- Pocket across the floor of a generator set's skid, into which a forklift drives one fork from either side. The fork must not slip out sideways or downward.
- Forks: 200 x 80 mm, at 1,200 mm centres. The two pockets lie at 1,230 mm centres.
- Height, from the ground: the floor of the spill basin rests on the pocket at 160 mm. The pocket must stay clear of the ground, as the set is also dragged.
- Across, from the set's middle: the skid's side plates have their outer faces at 595 mm. A collar round each mouth reaches to 625 mm, and the pocket ends flush with it.
- Load: the set weighs up to 4.5 t, so 22 kN come on each pocket.
- Outdoors, in mud and rain, with knocks from fork tips.
- 800 a year.

A closed pocket holds the fork on all four sides, and rectangular hollow section already has that form. I saw it from S235 tube, 300 x 150 x 6 mm, weld it in and paint it with the skid.

- **Opening:** 288 x 138 mm inside. The pockets' centres lie 15 mm further out than the forks', so the tight side still has 144 - 100 - 15 = 29 mm. Above and below there are 58 mm together.
- **Height:** with its top at 160 mm, a 150 mm tube runs 10 mm above the ground.
- **Length:** 1,250 mm, from collar to collar.
- **Strength:** the worst case is a fork that touches only at the middle, with the weight on both side plates. 22 kN x 1,185 mm / 4 give 6.5 kN m. On about 280,000 mm³ that is 23 MPa, against 235. How the 6 mm wall bears a fork's edge and knocks is to be tested.

Both ends are plain square cuts.

The part in FreeCAD (millimetres):

```python
"""Fork tube, about its own middle, which lies 85 mm above the ground. X runs across the set."""

import FreeCAD as App
import Part
from FreeCAD import Vector

HALF = 595
FORK_W = 300
FORK_H = 150
FORK_T = 6
COLLAR_OUT = 30


def rounded_bar(w, h, r, start, end):
    """A w x h bar along X from start to end, its long edges rounded by r."""
    bar = Part.makeBox(end - start, w, h, Vector(start, -w / 2, -h / 2))
    long_edges = [e for e in bar.Edges if abs(e.Length - (end - start)) < 1e-6]
    return bar.makeFillet(r, long_edges)


def make_fork_tube():
    end = HALF + COLLAR_OUT
    outer = rounded_bar(FORK_W, FORK_H, 2 * FORK_T, -end, end)
    inner = rounded_bar(FORK_W - 2 * FORK_T, FORK_H - 2 * FORK_T, FORK_T, -end, end)
    return outer.cut(inner)


result = make_fork_tube()
Part.show(result)
```
